The upright body of a floor-mounted palletizing robot joins a 20 mm foot ring (bore 750 mm, outside 900 mm) to a round top plate, 771.6 mm across, whose faces lie 975 and 995 mm above the floor. Above that plate a 766 mm deck turns inside the body, its top at 1,065 mm, and a stop arm sweeps round outside at 402 mm radius from 953 mm up. The body carries about 8 kN of weight, a 9.3 kNm tilting moment and, when the arm hits its end stop, about 31 kNm of twist.

Measured from the cable side, it needs a 200 x 300 mm opening centred at 0 degrees and 300 mm up. A 300 x 420 mm service opening with a screwed door goes at 60 degrees and 710 mm up. A 25 mm thick stop block passes through at -15 degrees, from 875 to 975 mm. The hall is dry; 60 a year.

A closed tube suits twist best, so this is S235 sheet, laser-cut flat with its openings, rolled and seam-welded. It is 784 mm outside with a 6 mm wall. That leaves 3 mm round the turning deck and 10 mm to the stop arm.

In the closed tube, twist gives only 31,000,000 / (2 x π x 389² x 6) = 5.4 MPa, which leaves plenty for the extra stress round the openings. The 6 mm gives the eight M6 door screws a full diameter of thread without welded nuts, and a sound edge to weld the ring and plate to.

The shell starts on the foot ring at 20 mm and ends at 1,063 mm, 2 mm below the deck's top. Cable opening and door sit at different heights, so no level loses both. The door takes the most, 46 degrees of the circumference. Openings for welded neighbours are 0.2 mm larger on each side so that the pieces drop in.

The part in FreeCAD (millimetres):

```python
"""Pedestal shell."""

import math
import FreeCAD as App
import Part
from FreeCAD import Vector

WELD_GAP = 0.2


def polar(r, angle, z=0):
    return Vector(r * math.cos(math.radians(angle)), r * math.sin(math.radians(angle)), z)


WAIST_STOP_T = 25
WAIST_STOP_SLOT = 100
LUG_HEADING = 165
PEDESTAL_D, PEDESTAL_WALL, PEDESTAL_TOP = 784, 6, 1063
PEDESTAL_BORE = PEDESTAL_D - 2 * PEDESTAL_WALL
FOOT_T = 20
DECK_T = 17
DECK_TOP = 1065
DECK_Z = DECK_TOP - DECK_T
SLEW_H = 56
SLEW_Z = DECK_Z - SLEW_H
SEAT_DEPTH = 3
TOP_PLATE_T = 20
TOP_PLATE_Z = SLEW_Z + SEAT_DEPTH - TOP_PLATE_T
HATCH_W = 200
HATCH_H = 300
HATCH_Z = 300
DOOR_HEADING, DOOR_Z, DOOR_W, DOOR_H, DOOR_LAP, DOOR_T = 60, 710, 300, 420, 30, 3

WAIST_STOP_HEADING = LUG_HEADING - 180
SHELL_OPENINGS = [(0, HATCH_Z, HATCH_W, HATCH_H), (WAIST_STOP_HEADING, TOP_PLATE_Z - WAIST_STOP_SLOT / 2, WAIST_STOP_T, WAIST_STOP_SLOT),
                  (DOOR_HEADING, DOOR_Z, DOOR_W, DOOR_H)]


def half_angle(width):
    return math.degrees(math.asin((width / 2 + WELD_GAP) / (PEDESTAL_BORE / 2)))


DOOR_LAP_ANGLE = math.degrees(2 * DOOR_LAP / PEDESTAL_D)
DOOR_ARC = 2 * (half_angle(DOOR_W) + DOOR_LAP_ANGLE)
DOOR_SCREWS = [(DOOR_HEADING + i * (DOOR_ARC - DOOR_LAP_ANGLE) / 2, DOOR_Z + j * (DOOR_H + DOOR_LAP) / 2)
               for i in (-1, 0, 1) for j in (-1, 0, 1) if i or j]  # heading and level


def door_holes(d):
    start, end = PEDESTAL_BORE / 2 - 1, PEDESTAL_D / 2 + DOOR_T
    return [Part.makeCylinder(d / 2, end - start, polar(start, heading, level), polar(1, heading))
            for heading, level in DOOR_SCREWS]


height = PEDESTAL_TOP - FOOT_T
shell = Part.makeCylinder(PEDESTAL_D / 2, height, Vector(0, 0, FOOT_T))
shell = shell.cut(Part.makeCylinder(PEDESTAL_BORE / 2, height, Vector(0, 0, FOOT_T)))
for heading, level, width, height in SHELL_OPENINGS:
    bottom = level - height / 2 - WELD_GAP
    corners = [Vector(0, 0, bottom)] + [polar(PEDESTAL_D, heading + side * half_angle(width), bottom) for side in (-1, 1)]
    wedge = Part.Face(Part.makePolygon(corners + corners[:1]))
    shell = shell.cut(wedge.extrude(Vector(0, 0, height + 2 * WELD_GAP)))
for hole in door_holes(6):
    shell = shell.cut(hole)

result = shell.removeSplitter()
Part.show(result)
```
